We need the piece that holds a mower's plastic cover at each of four points, lets it shift when it hits something, and lets go when someone pulls the cover up.

The cover carries a steel stud pointing down. Its neck is 10 mm across, its bead 13 mm, and its tip tapers to 9 mm, 5 mm below the bead's middle. The bead's middle sits 46 mm above the frame. Some studs lean by 5 degrees.

On the frame, two M4 studs stand 24 mm to each side of the axis, each inside a spacer sleeve 7 mm across and 4 mm long. A flat bracket clamps down on the sleeves; its window is 27 mm across. A sensor stands 24 mm from the axis at bead height, with screw heads at 21 mm.

Each point carries about 10 N of weight and must allow 7 mm of sway in any direction. A hand should free it at roughly 100 N. Outdoors, all weather. 2,400 a year.

It has to grip a stud, bend sideways and survive sun and rain, so one moulding in EPDM rubber does all three.

The body is a column 25 mm across at the foot and 21 mm at the top. It is hollow from below, with a wall of about 5 mm, so that it sways rather than standing stiff. Swayed by 7 mm, its top still clears the sensor's screw heads.

The socket follows the stud with 0.1 mm of room all round. Its throat is 10.2 mm, so the 13 mm bead must stretch it to pass, and a funnel above guides a leaning stud in. The release force depends on the rubber's hardness and is to be tested.

The foot is 4.8 mm thick against 4 mm sleeves. The bracket therefore squeezes it by 0.8 mm and then stops on metal, so the nuts stay tight. Two ears reach the studs, and the rest of the foot is a 40 mm disc under the bracket. The socket's undercut strips off its core.

CAD program (CadQuery, mm):

```python
"""Shell mount. A hollow rubber column with a socket; it sways when the shell is struck."""

import cadquery as cq

FOAM_SET = 4
SLEEVE = (4.3, 7, FOAM_SET)  # the spacer sleeves round the M4 studs, on which the bracket stops: bore, outside, length
STUD_NECK = 10
STUD_BEAD = 13
MOUNT_H = 46
MOUNT_FOOT = (20, 4.8)
MOUNT_BOLT = 24


def revolved(points):
    """A half section (r, z), revolved about z."""
    return cq.Workplane("XZ").polyline(points).close().revolve(360, (0, 0, 0), (0, 1, 0))


def mount_bolts(x, y):
    return [(x, y - MOUNT_BOLT), (x, y + MOUNT_BOLT)]


def stud_head(grow=0):
    """The bead that snaps into a mount, from the neck to the tip, about its middle."""
    neck, bead = STUD_NECK / 2 + grow, STUD_BEAD / 2 + grow
    return [(neck, 3), (bead, 0.5), (bead, -0.5), (neck - 0.5, -5)]


MOUNT_NECK = 12.5

(foot, t), h, socket = MOUNT_FOOT, MOUNT_H, [(r, z + MOUNT_H) for r, z in stud_head(0.1)]

part = (
    cq.Workplane("XY")
    .circle(foot)
    .extrude(t)
    .union(cq.Workplane("XY").slot2D(2 * MOUNT_BOLT + 14, 14, 90).extrude(t))
    .faces(">Z")
    .workplane(origin=(0, 0, t))
    .pushPoints(mount_bolts(0, 0))
    .hole(SLEEVE[1] + 0.2)
)
part = part.union(revolved([(0, t), (MOUNT_NECK, t), (10.5, h + 8), (0, h + 8)]))
part = part.cut(revolved([(0, h + 8), (8, h + 8), (socket[0][0], h + 5), *socket[:3], (socket[3][0] - 0.3, h - 6), (0, h - 6)]))
part = part.cut(revolved([(0, 0), (8, 0), (6, h - 12), (0, h - 10)]))

result = part
```
